250 a year. The panel holds a robot's sockets in a bay at the back of its column and screens off the inside. Seen from outside, measure from its lower edge and midline (x, height).

It lies on a flat web with M3 nuts at x ±35, heights 14, 210 and 400. The web is open behind the sockets and valve.

- D-sub sockets, long side upright, mounted from behind: size A at (±16, 54), B at (16, 158), E at (-16, 158). The one at (-16, 54) is a power plug, with pins.
- 12 mm push button: (-16, 222).
- Vacuum valve, 30 × 36 mm: centre (22, 325), two M3 screws 26 mm apart upright, leads through its middle.

The column's shell has an opening 83 mm wide, from height 3 to 418. Beside it, 43 mm from the midline, the shell's inside is 28.8 mm in front of the web. Cables leave downward. Plugs are pushed and pulled by hand.

Everything mounts on one flat face, so a bent sheet does the job: 1 mm stainless 304, laser-cut with all its holes, then bent three times. It needs no paint that plugs could scratch, and the web backs it round the sockets.

The panel is 86 mm wide, 1.5 mm more than the opening on each side, so its edges hide behind the shell. The sides are 27 mm deep and stop 1.8 mm short of the shell's inside, which allows for the bends' error. The roof lies at 420 mm, just above the opening. It is 80 mm wide and leaves 2 mm to each side wall, and the walls end 4 mm below the top, so the three bends don't run into each other and no corner needs welding. The bottom stays open for the cables.

D-sub cut-outs follow the keyed shell with 1.5 mm all round. The shell's 8.3 mm is the inside width of a plug's shell. Outside it is about 9.3 mm wide, and its root is rounded. With 0.5 mm all round, the cut-out would be only as wide as that: the power plug wouldn't seat from behind, and the plugs pushed into the other sockets might catch on the panel. With 1.5 mm the cut-outs are 11.3 mm wide, close to the usual 11.4 mm for mounting from behind, and leave 1.2 mm to the jack screws' holes. The valve's leads pass a 15 mm hole.

The part in CadQuery (millimetres):

```python
"""Connector panel, lying on its back: x runs from its midline, y is the height from its lower edge, and z points outward from the web."""

import cadquery as cq

CLEARANCE = {1.6: 1.8, 2: 2.4, 3: 3.4, 4: 4.5, 5: 5.5, 6: 6.6}


def grid(xs, ys):
    return [(x, y) for x in xs for y in ys]


def both(value):
    return (-value, value)


PANEL_T, PANEL_BEND_R, PANEL_W, PANEL_DEPTH, PANEL_H = 1, 1, 86, 27, 420
PANEL_SCREW_X, PANEL_SCREW_LEVELS = 35, (14, 210, 400)
DSUB = {"E": (30.8, 25, 16.9), "A": (39.1, 33.3, 25.2), "B": (53, 47, 39)}  # IEC 60807: flange, screw pitch, shell
DSUB_SHELL_W = 8.3
SOCKET_PLAY = 1.5  # the shell's width is a plug's inside: outside it is about 9.3, with a rounded root
SOCKETS = {"Signal socket": ("B", 16, 158), "Pendant socket": ("A", 16, 54), "Power socket": ("A", -16, 54), "Host socket": ("E", -16, 158)}
RELEASE_AT, RELEASE_D = (-16, 222), 12
VALVE_AT = (22, 325)
VALVE_PITCH = 26
VALVE_HOLE = 15
PANEL_SCREW_AT = grid(both(PANEL_SCREW_X), PANEL_SCREW_LEVELS)
PANEL_JACK_SCREW_AT = [(x, y + dy) for size, x, y in SOCKETS.values() for dy in both(DSUB[size][1] / 2)]
PANEL_VALVE_SCREW_AT = [(VALVE_AT[0], VALVE_AT[1] + y) for y in both(VALVE_PITCH / 2)]
PANEL_HOLES = [
    (CLEARANCE[3], PANEL_SCREW_AT + PANEL_VALVE_SCREW_AT),
    (3.1, PANEL_JACK_SCREW_AT),
    (RELEASE_D + 0.2, [RELEASE_AT]),
    (VALVE_HOLE, [VALVE_AT]),
]
PANEL_ROOF_W, PANEL_RELIEF = PANEL_W - 2 * (PANEL_T + PANEL_BEND_R + 1), 2


def dsub_shell(size, grow=0):
    """The keyed outline of a D-sub shell, with its length along y."""
    length, width = DSUB[size][2] / 2 + grow, DSUB_SHELL_W / 2 + grow
    return (
        cq.Workplane("XY")
        .polyline([(width, length + 0.4), (-width, length - 1), (-width, 1 - length), (width, -length - 0.4)])
        .close()
        .extrude(PANEL_T)
        .edges("|Z")
        .fillet(2)
    )


def block(width, length, height):
    return cq.Workplane("XY").box(width, length, height, centered=(True, False, False))


knee = PANEL_BEND_R + PANEL_T
roof_y = PANEL_H - knee - PANEL_RELIEF

# Web and side flanges
channel = block(PANEL_W, roof_y, PANEL_DEPTH).edges("|Y and <Z").fillet(knee)
channel = channel.cut(
    block(PANEL_W - 2 * PANEL_T, roof_y, PANEL_DEPTH - PANEL_T)
    .edges("|Y and <Z")
    .fillet(PANEL_BEND_R)
    .translate((0, 0, PANEL_T))
)

# Roof flange, between the corner reliefs
roof = block(PANEL_ROOF_W, PANEL_H - roof_y, PANEL_DEPTH).edges("|X and >Y and <Z").fillet(knee)
roof = roof.cut(
    block(PANEL_ROOF_W, PANEL_H - roof_y - PANEL_T, PANEL_DEPTH - PANEL_T)
    .edges("|X and >Y and <Z")
    .fillet(PANEL_BEND_R)
    .translate((0, 0, PANEL_T))
)

part = channel.union(roof.translate((0, roof_y, 0)))
for size, x, y in SOCKETS.values():
    part = part.cut(dsub_shell(size, SOCKET_PLAY).translate((x, y, 0)))
for d, at in PANEL_HOLES:
    part = part.cut(cq.Workplane("XY").pushPoints(at).circle(d / 2).extrude(PANEL_T))

result = part
```
